A mast slides up and down in a weeder's carriage on two rails, one on its left face and one on its right. The left guide sets the mast's position. This part holds the two blocks of the right guide, which must settle wherever their rail puts them.

Positions are from the mast's axis and the carriage's foot.
- Blocks: size 20, 44 mm wide, outer faces 58 mm from the axis, middles at heights 65 and 205 mm. Each takes four M5 screws, 32 mm apart across and 36 along, from outside. Packing of up to 2 mm goes behind them.
- Front: welded to a plate 42 mm ahead of the axis.
- Rear: a cross plate is welded on 34 mm behind the axis, from height 100 to 500.
- Load: up to 5 kN fore and aft on a block.
- 120 a year.

Two guides on one mast fight each other unless one can give way. These blocks therefore sit in a channel 46 mm wide, 1 mm clear on each side, and their M5 screws pass through 6 mm holes. The blocks can move 0.5 mm either way. The lift is run through its stroke, and then the screws are tightened.

The plate is laser-cut from 15 mm S235, 76 mm wide and 500 high, to fill the space between front and cross plate. The channel is milled 4 mm deep over the full height, which gives both blocks one flat seat and leaves 11 mm behind them.

The plate is stitch-welded while screwed to a ground bar, since a full weld would bow the seat. Fore-and-aft load is held by the screws' friction alone, which is the price of the float. Four M5 screws of class 8.8, at about 7 kN each, would grip with some 4 kN, so at the full 5 kN a block could slip until its screws bear on their holes. That is 1 kN short, and a block that has slipped sets the guides against each other again. The screws are therefore of class 12.9, tightened to 8.5 N m over hardened washers 1 mm thick. That draws each to about 10.5 kN, and with a friction of 0.15 on the bare, dry seat the four grip with 4 x 10.5 x 0.15 = 6.3 kN. Screws 18 mm long reach 5 mm into the block past 1 mm of packing; with more packing they are 20 mm long.

The part in FreeCAD (millimetres):

```python
"""Right cheek.

x runs forward and y up; the mast's axis lies at x = -104, the carriage's foot at y = 1000. The face toward the mast is z = 0.
"""

import FreeCAD as App
import Part
from FreeCAD import Vector

RAIL_20 = dict(w=20, h=17.5, waist=14.6, top=30, block_w=44, block_l=77.5, steel=50.5, along=36, across=32, screw=5, sink=8.5, deep=7)
CARRIAGE_LOW = 1000
WEB_Y = -54
WEB_T = 8
WEB_REAR = WEB_Y - WEB_T
MAST_Y = -104
LIFT_BLOCK_Z = (1065, 1205)
CHANNEL_PLAY = 1
FLOAT_HOLE = 6  # for M5 screws of class 12.9, at 8.5 N m over hardened washers
CHANNEL_W = RAIL_20["block_w"] + 2 * CHANNEL_PLAY
CHANNEL_D = 4
CHEEK_T = 15
CHEEK_REAR = -138
GUARD_TOP = 1500


def grid(xs, ys):
    return [(x, y) for x in xs for y in ys]


def row(count, pitch):
    return [(k - (count - 1) / 2) * pitch for k in range(count)]


CHEEK_SCREWS = [(MAST_Y + y, middle + z) for middle in LIFT_BLOCK_Z for y, z in grid(row(2, RAIL_20["across"]), row(2, RAIL_20["along"]))]
channel = 0
middle = MAST_Y
hole = FLOAT_HOLE

height = GUARD_TOP - CARRIAGE_LOW
side = Part.makeBox(WEB_REAR - CHEEK_REAR, height, CHEEK_T, Vector(CHEEK_REAR, CARRIAGE_LOW, 0))
corner = Vector(CHEEK_REAR, CARRIAGE_LOW, CHEEK_T / 2)
side = side.makeFillet(10, [e for e in side.Edges if e.CenterOfMass.distanceToPoint(corner) < 0.001])

holes = [Part.makeCylinder(hole / 2, CHEEK_T + 2, Vector(x, y, -1)) for x, y in CHEEK_SCREWS]
side = side.cut(holes)
side = side.cut(Part.makeBox(CHANNEL_W, height, CHANNEL_D, Vector(middle - CHANNEL_W / 2, CARRIAGE_LOW, channel)))

result = side.removeSplitter()
Part.show(result)
```
